- Joins the output of a robot's forearm-roll reducer to the wrist body; both turn together.
- Datum: the reducer's output face, with a 166 mm pilot, nine M12 threads on a 134 mm circle in three groups, and an 8 mm dowel on the same circle that only sets the angle. A 95 mm O-ring seals here.
- Wrist body: face 33 mm ahead, sixteen M8 screws on 186 mm coming from the front, an 8 mm dowel on 170 mm. A sleeve with a 103.9 mm rim enters 5 mm and centres both.
- Behind the datum the fixed reducer case, 192 mm across, begins at 8 mm; its screw heads begin at 33 mm.
- A 38 mm shaft passes through.
- A zero-mark block needs a flat 100 mm from the axis and two M5 threads.
- Peak torque 2,940 N m, reversing. 400 a year.

All its fits share one axis, so the collar is turned from C45 hollow bar, 206 mm across and 62 mm long. The bores then locate the drilling jig.

Friction carries the torque. On the 134 mm circle, 2,940 / 0.067 = 44 kN shared by nine M12 screws is 4.9 kN each. Their heads sink 13 mm, so the wrist's face closes over them, and 20 mm of steel stays clamped. The sixteen M8 threads see 2.0 kN each. Both rings need class 12.9 screws: tightened fully, an M12 clamps with about 70 kN and an M8 with 29 kN, which at a friction of 0.12 hold 8.4 and 3.5 kN, 1.7 times the load. Class 8.8, with 42 and 17 kN, would hold only 5.0 and 2.0 kN.

The rear recess takes the 166 mm pilot, with a step for the O-ring. The dowel gets a short radial slot, because the pilot already centres the joint.

Behind it a thin skirt, bored to 195 mm, covers the start of the fixed case with 1.5 mm of clearance and ends 4 mm before the screw heads. Three M8 jacking threads push the collar off its pilot. The flat for the zero block is milled.

The model, in CadQuery:

```python
"""Collar. z runs back along the forearm from the wrist's centre: the wrist body's face is at z = 237, and the datum, the reducer's output face, at z = 270."""

import math
import cadquery as cq

PITCH = {3: 0.5, 4: 0.7, 5: 0.8, 6: 1, 8: 1.25, 10: 1.5, 12: 1.75, 16: 2, 30: 2}


def evenly(count, first=0):
    return [first + k * 360 / count for k in range(count)]


def in_three_groups(count, step):
    """Screws of a reducer's carrier stand in its three posts, between the cranks."""
    return [post + (k - (count - 1) / 2) * step for post in (60, 180, 300) for k in range(count)]


def polar(radius, angle):
    return radius * math.cos(math.radians(angle)), radius * math.sin(math.radians(angle))


def circle_of(d, angles):
    return [polar(d / 2, angle) for angle in angles]


CLEAR = {3: 3.4, 4: 4.5, 5: 5.5, 6: 6.6, 8: 9, 10: 11, 12: 13.5, 16: 17.5, 20: 22}
COUNTERBORE = {5: 10, 6: 11, 8: 15, 10: 18, 12: 20}
SEAL_WIDTH = 2.6
SEAL_DEPTH = 1.6
CARRIER_SEAL = {1: 160, 2: 216, 3: 160, 4: 95, 5: 95, 6: 70}
R4_CARRIER, R4_LENGTH = 166, 58
R4_OUT_CIRCLE, R4_OUT_ANGLES, R4_OUT_SCREW = 134, in_three_groups(3, 26), 12
R4_DOWEL = 8
DOWEL_DEPTH = 12
SLOT_PLAY, SLOT_FLOAT = 0.1, 1  # a dowel's room across its slot, and to either end
J4_FACE = 328
WRIST_FACE = 237
COLLAR_RADIUS = 103
COLLAR_END = 299
J4_OUT = J4_FACE - R4_LENGTH
ZERO_FLAT = 100
ZERO_SCREWS = [(-10, 256), (10, 256)]
SLEEVE_PILOT = 104
COLLAR_SCREWS, COLLAR_DOWEL = circle_of(186, evenly(16, 11.25)), circle_of(170, [90])
JACKING_HOLES = circle_of(R4_OUT_CIRCLE, (120, 240, 347))
EDGE = 0.5  # a lead-in chamfer on every proud corner


def drill_size(kind, d, depth):
    """Diameter and full depth of the drill that opens a hole."""
    if kind == "tap":
        return round(d - PITCH[d] + 0.001, 1), depth + 2 * PITCH[d]
    return round(d - 0.15, 2), depth + 0.5


def hole_cutters(plane, points, kind, d, depth):
    """Blind holes that run from a workplane along its normal."""
    drill, full = drill_size(kind, d, depth)
    point = drill / 2 / math.tan(math.radians(70))
    cutter = (
        cq.Workplane("XZ")
        .polyline([(0, 0), (d / 2, 0), (d / 2, depth), (drill / 2, depth), (drill / 2, full), (0, full + point)])
        .close()
        .revolve(360, (0, 0), (0, 1))
        .val()
    )
    return plane.pushPoints(points).eachpoint(lambda at: cutter.moved(at), useLocalCoordinates=True)


pilot, bore, seal, carrier, mouth = (d / 2 for d in (SLEEVE_PILOT, 80, CARRIER_SEAL[4] + 2 * SEAL_WIDTH, R4_CARRIER, 195))
outside = [
    (COLLAR_RADIUS - EDGE, WRIST_FACE),
    (COLLAR_RADIUS, WRIST_FACE + EDGE),
    (COLLAR_RADIUS, COLLAR_END - EDGE),
    (COLLAR_RADIUS - EDGE, COLLAR_END),
]
inside = [
    (pilot + EDGE, WRIST_FACE),
    (pilot, WRIST_FACE + EDGE),
    (pilot, WRIST_FACE + 5),
    (bore + EDGE, WRIST_FACE + 5),
    (bore, WRIST_FACE + 5 + EDGE),
    (bore, J4_OUT - SEAL_DEPTH - EDGE),
    (bore + EDGE, J4_OUT - SEAL_DEPTH),
    (seal, J4_OUT - SEAL_DEPTH),
    (seal, J4_OUT - EDGE),
    (seal + EDGE, J4_OUT),
    (carrier, J4_OUT),
    (carrier, J4_OUT + 6 - EDGE),
    (carrier + EDGE, J4_OUT + 6),
    (mouth, J4_OUT + 6),
    (mouth, COLLAR_END - EDGE),
    (mouth + EDGE, COLLAR_END),
]
blank = cq.Workplane("XZ").polyline(outside + inside[::-1]).close().revolve(360, (0, 0), (0, 1))

zero_flat = cq.Workplane("XY").box(4, 72, 90).translate((-ZERO_FLAT - 2, 0, 268))
slot_width = R4_DOWEL + SLOT_PLAY
j4_slot = (
    cq.Workplane("XY", origin=(R4_OUT_CIRCLE / 2, 0, J4_OUT))
    .slot2D(slot_width + 2 * SLOT_FLOAT, slot_width)
    .extrude(-(DOWEL_DEPTH + 1))
)

wrist_side = cq.Workplane("XY", origin=(0, 0, WRIST_FACE))
zero_side = cq.Workplane("YZ", origin=(-ZERO_FLAT, 0, 0))
out_screws = circle_of(R4_OUT_CIRCLE, R4_OUT_ANGLES)

result = (
    blank
    .cut(zero_flat)
    .cut(j4_slot)
    .cut(wrist_side.pushPoints(JACKING_HOLES).circle(8 / 2).extrude(36))
    .cut(wrist_side.pushPoints(out_screws).circle(CLEAR[R4_OUT_SCREW] / 2).extrude(34))
    .cut(wrist_side.pushPoints(out_screws).circle(COUNTERBORE[R4_OUT_SCREW] / 2).extrude(13))
    .cut(hole_cutters(wrist_side, COLLAR_SCREWS, "tap", 8, 13))
    .cut(hole_cutters(wrist_side, COLLAR_DOWEL, "ream", 8, DOWEL_DEPTH))
    .cut(hole_cutters(zero_side, ZERO_SCREWS, "tap", 5, 12))
)
```
